A small brushed motor drives a rotor through one pair of spur gears, and this is the gear on the motor's shaft. The shaft is 1 mm across, ends 5 mm above the motor's face and is lightly knurled.

The mating gear is acetal, with 64 teeth of module 0.3, 20° pressure angle and a profile shift of -0.3. It runs 11.25 mm away and lies from 1.4 to 3.8 mm above the motor's face. It is already in place when the motor is pushed up from below, so the teeth must find each other blind. The motor gives at most 1.3 mN m at 41,000 rpm. Above the shaft's end there is room up to 8 mm from the face. The drives run dry, and 400,000 are needed a year.

The centre distance leaves 2 x 11.25/0.3 - 64 = 11 teeth. So few would be badly undercut, and a shift of +0.3 widens their roots. It also leaves 0.8 mm of wall round the bore.

The tooth force is 1.3/1.65 = 0.8 N, which a moulded nylon tooth carries easily. Nylon also runs well dry against acetal.

The straight teeth are 3.6 mm long and start 0.7 mm above the motor's face, so they overlap the 2.4 mm gear at both ends. Above them the teeth narrow over 0.8 mm to blunt ends 0.3 mm wide, which have play in the gear's gaps. In more than half of all positions an end still lands on a gear tooth, so the gear must be turned lightly, by up to one tooth, as the motor rises; then they slip in. Forcing the motor up instead would crush the ends.

The bore is 0.05 mm under the shaft's diameter, and the knurl bites into it. It is 4.3 mm deep and closed at the top, so pressing until the shaft stops sets the height without a gauge.

CAD program (CadQuery, mm):

```python
"""Pinion. Pressed on the motor's knurl until the shaft meets its closed end. The teeth narrow there, to enter the gear's gaps.
z = 0 is the pinion's lower end, 0.7 mm above the motor's face; MOTOR_FACE and PINION_LOW are heights above the product's feet."""

import math
import cadquery as cq

MODULE = 0.3
PINION_TEETH = 11
SHIFT = 0.3
DEDENDUM = 1.4
PINION_THINNED = 0.02
MOTOR_SHAFT = 1
MOTOR_FACE = 58.5
MOTOR_SHAFT_L = 5                    # its straight knurl stands 0.04 over the diameter and takes up the scatter of the pinion's bore
PINION_LOW, PINION_H, PINION_POINT, PINION_PRESS = 59.2, 3.6, 0.8, 0.05
PINION_BORE = MOTOR_FACE + MOTOR_SHAFT_L - PINION_LOW
PINION_TOP = PINION_BORE + 0.8
PRESS = 0.03
LEAD_IN = 0.3


def tan(degrees):
    return math.tan(math.radians(degrees))


def polar(radius, degrees):
    return radius * math.cos(math.radians(degrees)), radius * math.sin(math.radians(degrees))


def peg(root, tip, d, draft):
    """A drafted boss, or the pin that cores a hole: d across at its tip."""
    return cq.Workplane(obj=cq.Solid.makeCone(d / 2 + (tip - root) * tan(draft), d / 2, tip - root, cq.Vector(0, 0, root)))


def teeth(count, shift, thinned, z, addendum=1.0):
    """An involute spur gear's outline at 20 degrees, with a tooth on +x."""
    pitch = MODULE * count / 2
    base, tip, root = pitch * math.cos(math.radians(20)), pitch + MODULE * (addendum + shift), pitch - MODULE * (DEDENDUM - shift)
    involute = lambda r: math.sqrt(max((r / base) ** 2 - 1, 0)) - math.acos(min(base / r, 1))
    half = lambda r: math.degrees((MODULE * (math.pi / 2 + 2 * shift * tan(20)) - thinned) / (2 * pitch) + involute(pitch) - involute(r))
    outline = cq.Workplane("XY", origin=(0, 0, z))
    for k in range(count):
        at = lambda r, side: polar(r, 360 * k / count + side * half(r))
        outline = outline.lineTo(*at(root, -1)) if k else outline.moveTo(*at(root, -1))
        outline = (
            outline.lineTo(*at(base, -1))
            .threePointArc(at((base + tip) / 2, -1), at(tip, -1))
            .lineTo(*at(tip, 1))
            .threePointArc(at((base + tip) / 2, 1), at(base, 1))
            .lineTo(*at(root, 1))
        )
    return outline.close()


full, point = teeth(PINION_TEETH, SHIFT, PINION_THINNED, PINION_H), PINION_H + PINION_POINT
narrowed = teeth(PINION_TEETH, SHIFT, 0.24, point, addendum=0.1)
entry = cq.Workplane(obj=cq.Solid.makeLoft([full.val(), narrowed.val()], True))
bore = cq.Workplane("XY").circle((MOTOR_SHAFT - PINION_PRESS) / 2).extrude(PINION_BORE)

result = (
    full.extrude(-PINION_H)
    .union(entry)
    .union(peg(point, PINION_TOP, 2, 15))
    .cut(bore)
    .cut(peg(0, LEAD_IN, MOTOR_SHAFT - PINION_PRESS - PRESS, 30))
)
```
